A motor controller's triac sheds about 10 W into the cooling air of a hand tool. Datum: the triac's screw hole on its mounting face; x along the air, z up.
- Triac: insulated TO-220, 3.7 mm hole, body from z = -2.8 to +12.8. It and a lead fill the mounting side above z = -5.
- Circuit board overhead at z = 18.4.
- Housing ribs: one pair, 1.6 mm wide, at x = -5, with a 2.1 mm gap centred 1 mm behind the mounting face. Their tops are at z = -18.35, and they must steady the part.
- Room: x from -23 to +8; 20 mm to either side of the mounting face; down to z = -28. The housing narrows toward the rear and below: at x = -20 and z = -18 its wall is about 15.4 mm behind the mounting face.
- Air flows along x, at up to 40 °C on entry.
- The tool vibrates, and the triac's legs must not carry this part.
- Yearly need: 100,000.

All the heat enters at one small tab and leaves to air moving along x. A 6063-T6 extrusion with its fins along x fits that, sawn to 25.5 mm.

The spine is 4.5 mm thick, to spread the heat and to hold an M3 thread for the triac. The hole comes out between two fins. There are six fins on the free side and three on the triac's side, where they stay below the triac and its lead. Fins are 1.3 mm thick at 5 mm pitch, which leaves 3.7 mm for air. The lowest fin on the free side stops 14.5 mm behind the mounting face, 1 mm short of the others. At their 15.5 mm its rear end would touch the housing, whose wall is there at about 15.4 mm; now it clears it by about 0.9 mm.

The surface is about 75 cm². At an assumed 40 W/m²K, 10 W raises it 10 / (40 × 0.0075) = 33 K above the air, which is to be tested.

Below the fins the section thins to a 2 mm tongue, which drops between the housing's ribs with 0.05 mm each side. The lowest fins lie 0.2 mm above the ribs' tops, so the ribs catch the part if it sags. Until then, and against any push upward or along x, dry ribs would leave its 19 g to the triac's legs alone, which the brief forbids. So the part is glued to the rib on its free side, with a silane-modified polymer that stays elastic and is rated to at least 90 °C; the part reaches about 40 + 33 = 73 °C. A bead 5 mm wide goes along the rib's top and laps down both its sides, before the part is laid into that half of the housing. It fills the 0.2 mm and holds the lowest fin over 12 mm.

A push along x strains the bond most, as it acts 13 mm higher up. At a cautious 0.5 MPa the bond bears 0.5 × 12 × 5² / 6 = 25 N mm, or 25 / 13 = 1.9 N, ten times the part's weight. Silicone won't do, since its vapour would pass with the air to the motor's brushes and wear them. The other rib stays dry, so that the housing can still be opened.

CAD program (FreeCAD, mm):

```python
"""Heat sink. The origin is the tool's: the brief's datum is at x = -188, y = -1, z = 5, and the triac lies toward -y."""

import FreeCAD as App
import Part
from FreeCAD import Vector

TRIAC_X = -188
TRIAC_Z = 5
SINK_X = (-208, -182.5)
SINK_Z = (-19, 18)
SINK_T = 2
SPINE_T = 4.5
FIN_Z, FIN_PITCH, FIN_T, FIN_Y, FINS = -12.5, 5, 1.3, (-12.5, 14.5), (3, 6)  # on the triac's side and on the other
LOW_FIN_Y = 13.5  # the lowest fin on the free side stops short of the housing's wall; it is glued to the rib 0.2 below it


def sink_body():
    """An extruded comb in y and z: a spine for the triac, fins on both sides, and a tongue for the housing's ribs."""
    length = SINK_X[1] - SINK_X[0]
    spine_z = FIN_Z - FIN_T / 2
    tongue = Part.makeBox(length, SINK_T, SINK_Z[1] - SINK_Z[0], Vector(SINK_X[0], -SINK_T / 2, SINK_Z[0]))
    spine = Part.makeBox(length, SPINE_T, SINK_Z[1] - spine_z, Vector(SINK_X[0], -SINK_T / 2, spine_z))
    fins = []
    for y, count in zip(FIN_Y, FINS):
        for k in range(count):
            corner = Vector(SINK_X[0], min(y, 0), spine_z + k * FIN_PITCH)
            fins.append(Part.makeBox(length, abs(y), FIN_T, corner))
    body = tongue.multiFuse([spine] + fins)
    beyond = Part.makeBox(length, FIN_PITCH, FIN_PITCH, Vector(SINK_X[0], LOW_FIN_Y, FIN_Z - FIN_PITCH / 2))
    return body.cut(beyond)


hole = Part.makeCylinder(1.5, SPINE_T, Vector(TRIAC_X, -SINK_T / 2, TRIAC_Z), Vector(0, 1, 0))

result = sink_body().cut(hole).removeSplitter()
Part.show(result)
```
